This part joins a magnet unit to a wrist coupling and shelters the electronics between them; 300 a year. Heights are from the magnet unit's top face, angles from one axis. Below: a Ø13.96 pilot 4 mm high, a 2.5 mm key dowel at R9.5, 90°, and a central screw with a Ø18 collar pulling 3 kN. Above: a housing with a Ø40.16 pilot that ends at 22.5 mm, three M3 x 10 screws from below at R17 (-55°, 65°, 185°), a 3 mm dowel at R16, 105°, and a Ø4 plunger tail reaching down to 18.8 mm at R11, 125°. A Ø22.4 board hangs inside, its leads reaching down to about 7.5 mm. Air comes down from the housing past 3 x 1 O-rings at R17.5, 15° and 165°, and leaves below through M3 fittings, 4.5 mm across flats, into the magnet unit's tubes. A 59 N side push acts 33 mm below the datum.

Fittings and screws come from below at R17 to R17.5, so the part needs a flange with a slimmer neck under it. The neck is Ø26 round a Ø23 room for the board. Its 1.5 mm wall is ample: 59 N x 50.5 mm / 669 mm³ = 4.5 MPa.

It is 6061 turned from bar and clear anodised. All holes are made from above in one set-up.

The floor is 4.2 mm thick, so the screw's collar clears the 4 mm pilot by 0.2 mm and clamps the floor instead: 3 kN on 100 mm² is 30 MPa. The foot spreads to Ø34, with a 2 mm fillet into the neck.

The flange is Ø42, with a 5 mm web that takes the M3 fitting threads and leaves 5 mm of each screw for the housing. Recesses 0.75 mm deep squeeze the 1 mm O-rings. A rim with a Ø40.2 recess centres the housing.

The part in build123d (millimetres):

```python
"""Adapter. Necked adapter: houses the board and passes the air to the tubes."""

from math import cos, radians, sin
from build123d import *

PIN_FIT = 0.02  # dowel holes are reamed so much under, to hold
FINE_EDGE, EDGE, LEAD = 0.2, 0.3, 0.5
M2 = 2
M3 = 3
M5 = 5
CLEAR = {M2: 2.2, M3: 3.4, M5: 5.5}
GLAND_DEPTH = 0.75
BOSS_D = 14
KEY_R = 9.5
KEY_ANGLE = 90
KEY_D = 2.5
KEY_MOUTH = KEY_D + 2 * EDGE
FOOT_D, FOOT_H, FOOT_FILLET = 34, 2.2, 2
NECK_D, NECK_FILLET = 26, 1
FLANGE_D, FLANGE_Z, ADAPTER_H = 42, 17.5, 25
SCREW_COUNT, SCREW_R, SCREW_ANGLE = 3, 17, -55
AIR_R, GRIP_ANGLE, RELEASE_ANGLE = 17.5, 15, 165
AIR_ANGLES = (GRIP_ANGLE, RELEASE_ANGLE)
TRANSFER_D = 4.9
PILOT_D, PILOT_H, SEAM_GAP = 40.2, 2.5, 0.1  # the housing bears on its pilot's end
SEAT_Z, RIM_Z = ADAPTER_H - PILOT_H, ADAPTER_H - SEAM_GAP
ROOM_D, ROOM_Z, ROOM_LEAD = 23, 4.2, 1  # room for the board
TAIL_ROOM_D, TAIL_ROOM_DEPTH = 4.8, 4  # for the detent's tail
DOWEL_D = 3
DOWEL_R = 16
DOWEL_ANGLE = 105
DOWEL_MOUTH = DOWEL_D + 2 * EDGE
LOCK_ANGLE = 125
DETENT_X = 11


def polar(r, angle, z=0, aside=0):
    """The point at a radius and an angle, moved aside along the tangent."""
    c, s = cos(radians(angle)), sin(radians(angle))
    return (r * c - aside * s, r * s + aside * c, z)


def half_section(*corners):
    """The sketch of a turned piece, from (diameter, height) corners."""
    with BuildSketch(Plane.XZ) as sketch:
        with BuildLine():
            Polyline([(d / 2, z) for d, z in corners], close=True)
        make_face()
    return sketch.sketch


def rims(builder, *corners):
    """The circular edges at these (diameter, height) corners."""
    circles = builder.edges().filter_by(GeomType.CIRCLE)
    return [e for e in circles for d, z in corners if abs(2 * e.radius - d) + abs(e.arc_center.Z - z) < 1e-4]


web = SEAT_Z - FLANGE_Z
with BuildPart() as adapter:
    revolve(half_section((BOSS_D, 0), (FOOT_D, 0), (FOOT_D, FOOT_H), (NECK_D, FOOT_H),
                         (NECK_D, FLANGE_Z), (FLANGE_D, FLANGE_Z), (FLANGE_D, RIM_Z), (BOSS_D, RIM_Z)), Axis.Z)
    with Locations((0, 0, RIM_Z)):
        CounterBoreHole(ROOM_D / 2, PILOT_D / 2, RIM_Z - SEAT_Z, RIM_Z - ROOM_Z)
    fillet(rims(adapter, (NECK_D, FOOT_H)), FOOT_FILLET)
    fillet(rims(adapter, (NECK_D, FLANGE_Z)), NECK_FILLET)
    chamfer(rims(adapter, (ROOM_D, SEAT_Z)), ROOM_LEAD)
    chamfer(rims(adapter, (FLANGE_D, FLANGE_Z)), LEAD)
    chamfer(rims(adapter, (BOSS_D, 0), (PILOT_D, RIM_Z)), EDGE)
    chamfer(rims(adapter, (FOOT_D, 0), (FLANGE_D, RIM_Z)), FINE_EDGE)
    with Locations(polar(KEY_R, KEY_ANGLE, ROOM_Z)):
        CounterSinkHole((KEY_D - PIN_FIT) / 2, KEY_MOUTH / 2, ROOM_Z, 118)
    with Locations((0, 0, SEAT_Z)):
        with PolarLocations(SCREW_R, SCREW_COUNT, SCREW_ANGLE):
            Hole(CLEAR[M3] / 2, web)
        with Locations(polar(DOWEL_R, DOWEL_ANGLE)):
            CounterSinkHole((DOWEL_D - PIN_FIT) / 2, DOWEL_MOUTH / 2, web, 90)
        with Locations(*[polar(AIR_R, a) for a in AIR_ANGLES]):
            CounterBoreHole(M3 / 2, TRANSFER_D / 2, GLAND_DEPTH, web)
        with Locations(polar(DETENT_X, LOCK_ANGLE)):
            Hole(TAIL_ROOM_D / 2, TAIL_ROOM_DEPTH)

result = adapter.part
```
